The foam lid of a drone's battery bay is held by magnets and lifted by hand in the field, sometimes with gloves. It needs something to pull on near its rear edge.

- Sits in a pocket in the lid, 9.2 x 26.2 mm with 3 mm corners, the short side fore and aft. The pocket's floor is the datum; the lid's skin lies 5 mm above it.
- Fingertips must get under it from ahead or behind: at least 7 mm free above the skin.
- No more than 20 mm above the floor, to keep drag low.
- Pull: 30 N upward, from the two nearest magnet pairs.
- The foam must not tear out.
- Rain, sun, -5 to 40 °C.
- 300 a year; no tooling budget.

Thirty newtons on foam calls for area, not strength. The foot is 14 x 26 mm and 2 mm thick, and is glued: 30 N over about 356 mm² is 0.08 MPa on average. But fingers on one side only pull about 2.75 mm off the middle, and that raises it to 0.19 MPa along the foot's edge on that side. Polypropylene foam of 30 g/l tears at about 0.4 MPa, about twice as much. A foot of 9 mm, to fit a pocket of 9.2 mm, would reach 0.39 MPa at that edge, with next to no margin against tearing out. The lid's designer is therefore asked to lengthen the pocket from 9.2 to 14.2 mm fore and aft, about the same middle.

From it rises a web 3 mm thick and 20 mm long, with a head of 8 x 22 mm on top. The head overhangs the web by 2.5 mm to front and rear, enough for fingertips to hook under from either side. Its underside is 13.5 mm above the floor, so 8.5 mm remain over the skin. The whole piece is 16 mm high.

A head wider than its web would need a split mould. Printed from nylon powder it needs neither tool nor supports, and nylon bends before it breaks. The top edges are rounded to 1.2 mm for the fingers.

The model, in FreeCAD:

```python
"""Hatch pull."""

import FreeCAD as App
import Part
from FreeCAD import Vector

PULL = (14, 26, 2)  # the foot is long enough fore and aft for a pull on one side only
PULL_HEIGHT, PULL_WEB, PULL_HEAD = 16, 3, (8, 22, 2.5)  # the fingertips hook under its head


def rounded_box(length, width, height, radius, z=0):
    """A box centred on the Z axis, standing on z, with its upright edges rounded."""
    box = Part.makeBox(length, width, height, Vector(-length / 2, -width / 2, z))
    uprights = [e for e in box.Edges if e.BoundBox.ZLength > height / 2]
    return box.makeFillet(radius, uprights)


length, width, foot = PULL
pull = rounded_box(length, width, foot, 3)
web = rounded_box(PULL_WEB, PULL_HEAD[1] - 2, PULL_HEIGHT, 1)
head = rounded_box(*PULL_HEAD, 3, PULL_HEIGHT - PULL_HEAD[2])
pull = pull.multiFuse([web, head]).removeSplitter()

top_edges = [e for e in pull.Edges if e.CenterOfMass.z > PULL_HEIGHT - 0.01]
pull = pull.makeFillet(1.2, top_edges)

result = pull
Part.show(result)
```
